- Sits on the servo motor that turns a robot about its base, and drives a large gear.
- Datum: the motor's mounting face. Shaft Ø22, 55 mm long, with a Ø25 shoulder at 16 mm. Key 6 mm wide, 2.5 mm proud. M6 thread in the shaft's end, with a Ø30 washer.
- Mating gear: 104 teeth, module 1.5, 20°, hardened; centre distance 99 mm; its face lies 39 to 55 mm from the datum.
- 19.2 N m peak, reversing, about 4,000 rpm, in grease.
- It must not creep along the shaft.
- Free bore round it: Ø54.
- One per robot, 500 robots a year.

A centre distance of 99 mm at module 1.5 leaves 28 teeth, 42 mm at the pitch circle and 45 outside, which passes the Ø54 bore. The tooth force is 19.2 / 0.021 = 914 N. With a form factor of 0.35 over 16 mm that is about 110 MPa, safe for case-hardened 16MnCr5.

The teeth are 18 mm long, so they overlap the gear by 1 mm at each end. Behind them a hub of Ø36 runs back to the shaft's shoulder. The whole pinion is 40 mm long and stands 1 mm past the shaft's end. The washer therefore bears on the pinion and clamps it against the shoulder, so it can't creep.

The keyway is 2.8 mm deep and leaves about 5 mm under the tooth roots. Teeth are hobbed with grinding stock on their flanks, hardened, then ground to 0.08 mm thin for backlash. The hub is smaller than the root circle, so the hob runs out freely.

The part in FreeCAD (millimetres):

```python
"""J1 pinion, on the motor of the robot's base axis.

z = 0 is its toothed end, 56 mm from the motor's mounting face; Z runs back toward the motor.
"""

import math
import FreeCAD as App
import Part
from FreeCAD import Vector


def polar(r, angle):
    return r * math.cos(math.radians(angle)), r * math.sin(math.radians(angle))


SERVO_130_SHAFT = (22, 55)  # diameter, length
SERVO_130_KEY = (6, 2.5)  # width, height over the shaft
J1_MODULE = 1.5
J1_PINION = 28
BACKLASH = 0.08
PINION_FACE = 18
PINION_LENGTH = 40
PINION_PROFILE = [(11, 0.5), (11.5, 0), (22, 0), (22.5, 0.5), (22.5, PINION_FACE - 0.5), (22, PINION_FACE), (18, PINION_FACE), (18, PINION_LENGTH - 0.5), (17.5, PINION_LENGTH), (11.5, PINION_LENGTH), (11, PINION_LENGTH - 0.5)]


def turned(profile):
    """Revolves a closed run of (radius, height) about Z."""
    corners = [Vector(r, 0, h) for r, h in profile]
    half = Part.Face(Part.makePolygon(corners + corners[:1]))
    return half.revolve(Vector(0, 0, 0), Vector(0, 0, 1), 360)


def tooth_flank(module, teeth, shift, thinner, radius):
    """Half the angle, in degrees, that a 20 degree involute tooth takes up at a radius."""
    alpha = math.radians(20)
    here = math.acos(min(module * teeth / 2 * math.cos(alpha) / radius, 1))
    return math.degrees((math.pi / 2 + 2 * shift * math.tan(alpha) - thinner / module) / teeth + math.tan(alpha) - alpha - math.tan(here) + here)


def cut_teeth(blank, module, teeth, start, end, shift=0, thinner=0):
    """Hobs the gaps; a tooth points along X."""
    root, tip = module * (teeth / 2 + shift - 1.25), module * (teeth / 2 + shift + 1) + 0.3
    radii = [root + (tip - root) * f for f in (0, 0.5, 1)]
    flank = [(r, tooth_flank(module, teeth, shift, thinner, r)) for r in radii]
    edges, step = [], 360 / teeth
    for k in range(teeth):
        up, down, next_up = ([Vector(*polar(r, step * j + way * a), start) for r, a in flank] for j, way in ((k, -1), (k, 1), (k + 1, -1)))
        edges += [
            Part.Arc(*up).toShape(),
            Part.LineSegment(up[-1], down[-1]).toShape(),
            Part.Arc(*down[::-1]).toShape(),
            Part.LineSegment(down[0], next_up[0]).toShape(),
        ]
    gear = Part.Face(Part.Wire(edges)).extrude(Vector(0, 0, end - start))
    gaps = Part.makeCylinder(tip + 2, end - start, Vector(0, 0, start)).cut(gear)
    return blank.cut(gaps)


def keyway(blank, bore_d, width, depth, start, end):
    return blank.cut(Part.makeBox(bore_d / 2 + depth, width, end - start, Vector(0, -width / 2, start)))


pinion = turned(PINION_PROFILE)
# half a tooth round, so that the seam falls in a gap and leaves the teeth whole
pinion = pinion.rotated(Vector(0, 0, 0), Vector(0, 0, 1), 180 / J1_PINION)
pinion = keyway(pinion, SERVO_130_SHAFT[0], SERVO_130_KEY[0], SERVO_130_KEY[1] + 0.3, 0, PINION_LENGTH)
pinion = cut_teeth(pinion, J1_MODULE, J1_PINION, 0, PINION_FACE, thinner=BACKLASH)

result = pinion
Part.show(result)
```
